The fence of a hinge boring machine spans the table and overhangs both ends. One bracket at each end carries it and sets its distance from the cutters. I want a single part for left and right: 600 a year.

Datum: the midpoint of two level M6 tapped holes, 182 apart, in the table's vertical end face.
- The table's surface is 26 above. The fence stands level with it, on a 1 mm scale that lies on the bracket.
- The fence is a 40 square extrusion with a slot along the middle of its underside, clamped from below by one M6 screw a side.
- The axes of the cutters nearest the fence, 35 across, are 12 in front of the datum. The fence's front face must set from 20 to at least 90 behind them, and never closer than 20.
- Another plate begins 128 behind the datum.

The height needs a few millimetres of adjustment. A person may lean with 500 N on the fence's end, which is 50 out from the end face.

An angle does both jobs: one leg on the end face, one under the fence. I fold it from 4 mm S235, 250 mm long, with legs of 58 and 40 mm. The clamp screw sits 23 mm out. A lean on the fence's end acts 46 mm from the upright leg's outer face. If only 60 mm of the length resists the 500 N, the stress is 500 × 46 / 160 = 144 MPa, below the 235 MPa at which the steel yields.

The fence screw travels in a 6.6 mm slot, from 28.8 to 103 mm behind the middle. With every screw central, that puts the fence's face 20.8 to 95 mm from the cutters' axes. The solid bridge ahead of the slot is the stop, so no setting in this slot can bring the fence into a cutter. The fence screw and the bracket's own screws have 0.3 mm of play each, and the nut in the fence's slot has 0.2 mm. From a slot that started at 28 mm, the face could therefore come to 19.2 mm: 0.8 mm too near, though still 1.7 mm clear of the cutter. That is why both slots start 28.8 mm from the middle. Each bracket is pushed forward before its screws are tightened; the fence, pushed forward too, then stops at 20 mm and no nearer.

A second slot mirrors the first about the middle. Turned round for the other end, the same part presents that slot to the rear. The slot left in front is a hazard if it stays open: a fence clamped at its inner end reaches about 3 mm behind the cutters' axes, and the cutters would come down on it. So I ask the scale's designer to leave the scale whole over the front slot, where it keeps the fence screw from coming up. Its one opening lies over the rear slot: 7.6 mm wide, with its ends centred 28.8 and 103 mm behind the middle. The same scale does for both ends, if it is laid with its opening to the rear. The bracket must not be used without this scale. Upright slots let the bracket go up 22 mm or down 4 mm. Free corners are rounded to 8 mm.

CAD program (build123d, mm):

```python
"""Fence bracket, as it sits on the right-hand end of the table.

The origin is 25 above the brief's datum, level with the bracket's top; x points out from the end face, y to the rear, z up.
"""

from build123d import *

BASE_H = 730
FRAME_H = 80
TOP_T = 10
TABLE_Z = BASE_H + FRAME_H + TOP_T
SIDE_BOLT_Z = 794
FENCE_W = 40
BRACKET_Y, BRACKET_L, BRACKET_H, BRACKET_W, BRACKET_T, BRACKET_R = 377, 250, 58, 40, 4, 8
BRACKET_BOLTS, BRACKET_ADJUST, BRACKET_SINK, BRACKET_SLOT, BRACKET_SLOT_X = 182, 26, 4, 206, 23
FENCE_NEAREST = 20  # from the cutters' axes to the fence's face; the bridge between the two slots is the stop
FENCE_PLAY = 0.8  # toward the cutters: fence screw 0.3, bracket's screws 0.3, slot nut 0.2
SCALE_T = 1
CARRIAGE_Y = 445
MOTOR_FRAME = 80
SPINDLE_Y = CARRIAGE_Y - MOTOR_FRAME
CLEAR = {3: 3.4, 4: 4.5, 5: 5.5, 6: 6.6, 8: 9, 12: 13}
Z = Vector(0, 0, 1)
CUT = Mode.SUBTRACT
SIDES = (-1, 1)


def fold(line, t, plane, length, mode=Mode.ADD):
    """Bent sheet: line runs along one face, the metal lies on its left, and the inside radius is t."""
    near = [Vector(p) for p in line]
    ways = [(b - a).normalized() for a, b in zip(near, near[1:])]
    pairs = list(zip(ways[:1] + ways, ways + ways[-1:]))
    far = [p + Z.cross(a + b) * (t / (1 + a.dot(b))) for p, (a, b) in zip(near, pairs)]
    with BuildSketch(plane) as section:
        Polygon(*[(p.X, p.Y) for p in near + far[::-1]], align=None)
        for p, q, (a, b) in list(zip(near, far, pairs))[1:-1]:
            outside, inside = (p, q) if a.cross(b).Z > 0 else (q, p)
            for corner, radius in ((inside, t), (outside, 2 * t)):
                fillet(section.vertices().sort_by_distance(corner)[0], radius)
    extrude(section.sketch, length, mode=mode)


FENCE_SLOT = (SPINDLE_Y + FENCE_NEAREST + FENCE_PLAY + FENCE_W / 2 - BRACKET_Y, BRACKET_SLOT / 2)

bolt, (near, far) = SIDE_BOLT_Z - TABLE_Z + SCALE_T, FENCE_SLOT
with BuildPart() as p:
    fold([(BRACKET_W, 0), (0, 0), (0, -BRACKET_H)], BRACKET_T, Plane.XZ.offset(-BRACKET_L / 2), BRACKET_L)
    fillet(p.edges().filter_by(Axis.X).group_by(Axis.Z)[0] + p.edges().filter_by(Axis.Z).group_by(Axis.X)[-1], BRACKET_R)
    with BuildSketch(Plane.YZ), Locations(*[(s * BRACKET_BOLTS / 2, bolt + BRACKET_SINK - BRACKET_ADJUST / 2) for s in SIDES]):
        SlotCenterToCenter(BRACKET_ADJUST, CLEAR[6], rotation=90)
    extrude(amount=BRACKET_T, mode=CUT)
    with BuildSketch(), Locations(*[(BRACKET_SLOT_X, s * (near + far) / 2) for s in SIDES]):
        SlotCenterToCenter(far - near, CLEAR[6], rotation=90)
    extrude(amount=-BRACKET_T, mode=CUT)

result = p.part
```
